- The hollow journal on which a small crane's column turns. Heights run upward from the underside of the slew housing.
- Taper roller bearings: bore 75 mm from -6 to 19 mm, and bore 90 mm from 91 to 123 mm with a 1 mm shim above. Their play is set from below.
- Between them a worm wheel (42 to 82 mm) and a switch cam (30 to 42 mm), with hexagon bores of 76.2 and 76.4 mm. They go on from below, and a 1 mm shim follows under the cam.
- Lip seal for 110 mm, from 124 to 136 mm.
- The column's foot plate, 20 mm thick with a 90.4 mm hole, from 139 to 159 mm; it is welded on.
- A rotary union, 48 mm across and 80 mm long, enters from below. Its flange seats at -22 mm with two M4 screws 60 mm apart. Four 10 mm hoses and three 4 mm cables leave its top.
- Moment 12 kNm, slewing torque 2 kNm.
- Yearly need: 60.

The spigot must weld to the column, so I turn it from hollow S355 bar and not from a harder steel. The diameters step down towards the bottom, and everything slides on from there. The hexagon is 76 mm across flats, so the wheel passes over the 75 mm journal. The full 88 mm round above it forms the wheel's shoulder, and a circlip groove below holds wheel and cam.

The top of the hexagon is the tightest section. With the bearings' load centres 127 mm apart, it sees 88/127 of 12 kNm, and over 42.8 cm³ that gives about 195 MPa.

Both seats are ground 0.02 mm under size, so the cones slide and an M75 x 2 nut can set them. The 110 mm collar bears on the upper cone through the shim, and the seal runs on it. In a plain corner under the collar, the radius that a grinding wheel leaves would hold the shim off. So the upper seat ends in an undercut right below the collar, 2.5 mm wide and 0.3 mm deep. Its own corner is rounded by 0.3 mm at most, and so clears the shim's 90 mm bore. The undercut leaves 67.3 cm³ for the full 12 kNm, which gives about 178 MPa, still less than at the hexagon. The bore is 48.2 mm for the union, then 40 mm for the hoses. A 12 mm bevel at the top is filled by the weld.

CAD program (CadQuery, mm):

```python
"""Column spigot."""

import math
import cadquery as cq

PITCH = {3: 0.5, 4: 0.7, 5: 0.8, 6: 1, 8: 1.25, 10: 1.5, 12: 1.75, 16: 2, 20: 2.5}
BED_Z = 365
DECK_FRAME_T = 6
DECK_T = 5
SOCKET = (60, 110, 4)
SOCKET_LOW = BED_Z + DECK_FRAME_T
DECK_Z = SOCKET_LOW + SOCKET[1] + DECK_T
PEDESTAL = (50, 30)
BASE_T = 20
BASE_Z = DECK_Z + PEDESTAL[1]
HOUSING_Z = BASE_Z + BASE_T
HOUSING_H = 108
SLEW_COVER_T = 28
WORM_WHEEL_W = 40
WORM_Z = 62
TAPER_32015, TAPER_32018 = (75, 115, 25, 19), (90, 140, 32, 24)  # the column's bearings, back to back
LOWER_JOURNAL, UPPER_JOURNAL, SLIDING_CONE = TAPER_32015[0], TAPER_32018[0], 0.02  # the cones slide, so that the nut can set them
UPPER_CUP_DEPTH = 17
LOWER_CONE_END, UPPER_CONE_END = TAPER_32015[3] - TAPER_32015[2], HOUSING_H - UPPER_CUP_DEPTH + TAPER_32018[2]
SECTOR_CAM_T = 12
SECTOR_CAM_Z = WORM_Z - WORM_WHEEL_W / 2 - SECTOR_CAM_T
COLLAR_SHIM, CAM_SHIM = (UPPER_JOURNAL, 110, 1), (LOWER_JOURNAL, 95, 1)  # one centres the wheel on the worm, the other takes up the play at the circlip
SLEW_SEAL = (110, 140, 12)
SLEW_HEX = 76
LEAD_IN = 0.8
SPIGOT_BORE = 40
SPIGOT_END = -22
UNION = (48, 80)
UNION_SCREWS = [(0, -30), (0, 30)]
COLUMN_FOOT_T = 20
COLUMN_Z = HOUSING_Z + HOUSING_H + SLEW_COVER_T + 3 + COLUMN_FOOT_T


def half_section(*corners):
    """The (radius, z) outline of a round piece; a corner (r, z, c) is chamfered."""
    points = []
    for before, corner, after in zip([corners[-1], *corners], corners, [*corners[1:], corners[0]]):
        here = cq.Vector(*corner[:2])
        points += [here + (cq.Vector(*other[:2]) - here).normalized() * corner[2] for other in (before, after)] if len(corner) == 3 else [here]
    return cq.Workplane("XZ").polyline([(p.x, p.y) for p in points]).close()


def tap(body, z, points, m, depth):
    """Blind tapped holes, upwards from z; the core drill goes three pitches deeper."""
    core, core_depth = (m - PITCH[m]) / 2, depth + 3 * PITCH[m]
    tip = core_depth + core / math.tan(math.radians(140 / 2))
    hole = half_section((0, 0), (m / 2, 0), (m / 2, depth), (core, depth), (core, core_depth), (0, tip)).revolve(360, (0, 0, 0), (0, 1, 0))
    for x, y in points:
        body = body.cut(hole.translate((x, y, z)))
    return body


THREAD_RELIEF = 3
SEAT_UNDERCUT = (2.5, 0.3)  # width and depth, for the grinding wheel; its corner is rounded by 0.3 at most, to clear the shim
CIRCLIPS = {20: (19, 1.2), 30: (28.6, 1.5), 35: (33, 1.5), 75: (72, 2.5)}  # DIN 471: groove, thickness
SLEW_HEX_Z, SPIGOT_BEVEL = (SECTOR_CAM_Z + 1, WORM_Z + WORM_WHEEL_W / 2), 12
SPIGOT_SEATS = LOWER_JOURNAL - SLIDING_CONE, UPPER_JOURNAL - SLIDING_CONE
SPIGOT_COLLAR_Z, SPIGOT_CLIP_TOP = UPPER_CONE_END + COLLAR_SHIM[2], SECTOR_CAM_Z - CAM_SHIM[2]


def spigot_blank():
    """Its collar stands on the upper cone and runs in the seal. A circlip holds wheel and cam under its shoulder, so that the nut bears on the bearings alone.
    The bevel at its top is filled by the weld to the column's foot."""
    (low, high), top, thread_ = (seat / 2 for seat in SPIGOT_SEATS), COLUMN_Z - HOUSING_Z, LOWER_JOURNAL / 2
    (start, shoulder), collar, relief = SLEW_HEX_Z, SLEW_SEAL[0] / 2, LOWER_CONE_END + THREAD_RELIEF
    groove, groove_low = CIRCLIPS[LOWER_JOURNAL][0] / 2, SPIGOT_CLIP_TOP - CIRCLIPS[LOWER_JOURNAL][1] - 0.1
    room, room_top = UNION[0] / 2 + 0.1, SPIGOT_END + UNION[1] + 2
    undercut, undercut_low = high - SEAT_UNDERCUT[1], SPIGOT_COLLAR_Z - SEAT_UNDERCUT[0]
    return half_section(
        (room, SPIGOT_END, LEAD_IN), (thread_, SPIGOT_END, 1.2), (thread_, LOWER_CONE_END), (thread_ - 1.5, LOWER_CONE_END), (thread_ - 1.5, relief),
        (low, relief, 0.5), (low, groove_low), (groove, groove_low), (groove, SPIGOT_CLIP_TOP), (low, SPIGOT_CLIP_TOP),
        (low, start), (UPPER_JOURNAL / 2 - 1, start), (UPPER_JOURNAL / 2 - 1, shoulder), (high, shoulder + 3), (high, undercut_low), (undercut, undercut_low), (undercut, SPIGOT_COLLAR_Z),
        (collar, SPIGOT_COLLAR_Z, 1.5), (collar, top - COLUMN_FOOT_T), (UPPER_JOURNAL / 2, top - COLUMN_FOOT_T), (UPPER_JOURNAL / 2, top, SPIGOT_BEVEL),
        (SPIGOT_BORE / 2, top, 3), (SPIGOT_BORE / 2, room_top + 4), (room, room_top),
    ).revolve(360, (0, 0, 0), (0, 1, 0))


start, shoulder = SLEW_HEX_Z
around_hex = (
    cq.Workplane("XY", origin=(0, 0, start))
    .circle(UPPER_JOURNAL / 2)
    .polygon(6, SLEW_HEX / math.cos(math.radians(30)))  # takes the worm wheel and the sector cam
    .extrude(shoulder - start)
)
spigot = spigot_blank().cut(around_hex)
spigot = tap(spigot, SPIGOT_END, UNION_SCREWS, 4, 8)

result = spigot
```
